The oil case of our cam indexer has a Ø60 window in its flat back wall, through which a fitter looks at the rollers. I need the lid that closes it.

Measure from the window's centre. The case has four M6 threads, 13 mm deep, at ±34 mm both ways. A 0.5 mm fibre gasket will be cut to your outline. The wall is flat for 55 mm to either side. A breather plug, 16.2 mm across its corners, sits 53 mm above the centre.

Oil stands at mid-window and the cam splashes it about, but the case is vented, so no pressure builds up. The lid comes off only for inspections. Indoor use, 600 a year.

With no pressure behind it, this lid only has to press a thin gasket evenly. A flat plate does that, so I laser-cut it from S235 sheet and paint it. At 600 a year no tooling is needed.

It is 88 mm square. That leaves a sealing land of at least 14 mm round the Ø60 window, and the top edge stays 0.9 mm below the breather's corners (53 − 8.1 − 44). The corners are rounded to 10 mm.

Between screws 68 mm apart, thin sheet would bow and let oil past the fibre. Stiffness grows with the cube of thickness, so 4.76 mm sheet is (4.76 / 2)³ = 13 times as stiff as 2 mm and needs no ribs or folded edge. Four plain 6.6 mm holes take the M6 screws.

CAD program (CadQuery, mm):

```python
"""Inspection cover."""

import cadquery as cq

CLEAR = {3: 3.4, 4: 4.5, 5: 5.5, 6: 6.6, 8: 9, 10: 11}  # ISO 273
COVER = 88
COVER_CORNER = 10
COVER_SCREWS = 68
COVER_SHEET = 4.76

cover = (
    cq.Workplane("XY")
    .box(COVER, COVER, COVER_SHEET, centered=(True, True, False))
    .edges("|Z")
    .fillet(COVER_CORNER)
    .faces(">Z")
    .workplane(origin=(0, 0, COVER_SHEET))
    .rarray(COVER_SCREWS, COVER_SCREWS, 2, 2)
    .hole(CLEAR[6])
)

result = cover
```
